Grit from gravel strips hits the leading edge of the UAV's tailplane, whose skin is only 0.9 mm of nylon. I want a sacrificial cover for it that can be renewed without touching the tailplane.

The tailplane's section is a symmetric NACA foil, 160 long and 21.6 thick, thickest at about 30% of its length. It is the same all along the span. From the centreline the straight part runs 339 outward, and then the corner to the fin begins. The elevator's hinge lies 118 behind the leading edge. On the left half a servo's cover begins 43 behind the leading edge, on the underside.

There are two per aircraft, left and right, so 48 a year. Every gram here has to be balanced in the nose, and the cover should disturb the airflow little at 35 m/s.

The guard is a thin cap that repeats the foil's nose. It is 0.8 thick, since weight at the tail counts twice, and its inside stands 0.15 off the skin for the glue.

It reaches 40 back, a quarter of the section, and ends 3 ahead of the servo's cover. The foil still widens up to there, so the cap slides on straight from the front. If it went past the thickest point it would have to be sprung over. The step at its rear edge is about 1 mm.

The length is 322, from the centreline to 17 short of the corner, so it stays on the straight part. The section is symmetric and constant, and one shape therefore serves left and right.

Laser-sintered PA12 gives the exact curve without a mould. The cap is painted and bonded on. The glue specified for this joint is epoxy, as for most of the aircraft, and that misses the brief: epoxy would hold the cap for good, and the 0.9 skin would tear with a worn one. The glue here must change to neutral-cure silicone, which fills the 0.15 as well. From silicone the cap peels off, rear edges first, and what stays on the skin is rubbed off before the next one goes on.

CAD program (build123d, mm):

```python
"""Stabilizer guard. X runs aft from the aircraft's nose, so the tailplane's leading edge lies at 1759; Z runs along the span from the centreline."""

import math
from functools import cache
from build123d import *

BOND = 0.15  # glue line
STAB_FOIL = (1759, 1919, 21.6)  # leading edge, trailing edge, thickness
STAB_GUARD = 322


def foil_curve(z, le, te, thick, inset=0.0, upto=1.0):
    """A symmetric NACA section from one side round the nose to the other, as far aft as upto."""
    def point(s):
        u = upto * s * s
        half = 5 * thick * (0.2969 * math.sqrt(u) - 0.126 * u - 0.3516 * u ** 2 + 0.2843 * u ** 3 - 0.1015 * u ** 4) + 0.3 * u
        return Vector(le + (te - le) * u, math.copysign(half, s), z)
    steps = [k / 8 - 1 for k in range(17)]
    ways = [(point(s + 1e-4) - point(s - 1e-4)).normalized() for s in steps]
    return Edge.make_spline([point(s) + Vector(w.Y, -w.X) * inset for s, w in zip(steps, ways)], parameters=steps)


def guard(rows, depth):
    """A thin cap on a leading edge."""
    sections = []
    for row in rows:
        inner, outer = (foil_curve(*row, inset=-by, upto=depth / (row[2] - row[1])) for by in (BOND, BOND + 0.8))
        sections.append(Wire([inner, Edge.make_line(inner @ 1, outer @ 1), outer, Edge.make_line(outer @ 0, inner @ 0)]))
    with BuildPart() as cap:
        add(Solid.make_loft(sections, ruled=True))
    return cap.part


@cache
def make_stabilizer_guard():
    return guard([(z, *STAB_FOIL) for z in (0, STAB_GUARD)], 40)


result = make_stabilizer_guard()
```
